Each end of a slew drive's worm has two tapered roller bearings in tandem, to share its thrust. We need the part that carries the inner cup's share to the outer cup. Distances count from the inner cup's back face, toward the shaft's end.

- Thrust: 158 kN·m on a 364 mm radius gives 434 kN, half of it through this part. It stands still.
- The inner cup's back is flat from 74 to 99 mm diameter.
- The outer cup's front rim, 99.4 to 105 mm, lies at 21 mm nominal. Bearings are gauged in pairs, and the true distance varies with the pair.
- The outer bearing's cage, 92 mm across, stands 2.3 mm out of that rim.
- Parts up to 80 mm across turn inside.
- Both cups sit in a 105 mm bore. Grease enters it through a 9 mm port at 16 mm and must go round the outer cup, not straight inward.
- Two per drive, 1,000 a year.

This is a ring in compression, and its length decides how two bearings share 434 kN. It is turned from 100Cr6, hardened, and its end faces are ground to suit its gauged pair, 21 mm apart nominally.

The outer cup's rim is the tight spot. The faces meet only between 99.4 and 104.8 mm, about 866 mm², so 217 kN presses with 250 MPa. That is why the ring is hardened.

The bore is 86 mm for the first 10 mm, 3 mm clear of the turning parts, and gives a broad foot on the inner cup. From there it opens to 98 mm at the mouth, because a straight 86 mm bore would hit the 92 mm cage. A straight 98 mm bore would clear it, but would meet the inner cup's flat on a ring only 0.5 mm wide.

The outside is 104.8 mm, so the ring slides into the 105 mm seat. Its wall has no holes: it covers the grease port and sends the grease on past the outer cup.

The part in CadQuery (millimetres):

```python
"""Cup spacer."""

import cadquery as cq

CUP_WIDTH = 22
TANDEM_PITCH = 43
CUP_SPACER_WIDTH = TANDEM_PITCH - CUP_WIDTH
CUP_SPACER_BORE, CUP_SPACER_LAND, CUP_SPACER_MOUTH_D, CUP_SPACER_D = 86, 10, 98, 104.8


def cup_spacer_inside():
    """From the mouth, which clears the outer bearing's cage, to the foot."""
    return [(CUP_SPACER_MOUTH_D / 2, CUP_SPACER_WIDTH), (CUP_SPACER_BORE / 2, CUP_SPACER_LAND), (CUP_SPACER_BORE / 2, 0)]


# Passes half the thrust from the back of the inner cup, at z = 0, to the rim of the outer one
result = (
    cq.Workplane("XZ")
    .polyline([*cup_spacer_inside(), (CUP_SPACER_D / 2, 0), (CUP_SPACER_D / 2, CUP_SPACER_WIDTH)])
    .close()
    .revolve(360, (0, 0, 0), (0, 1, 0))
)
```
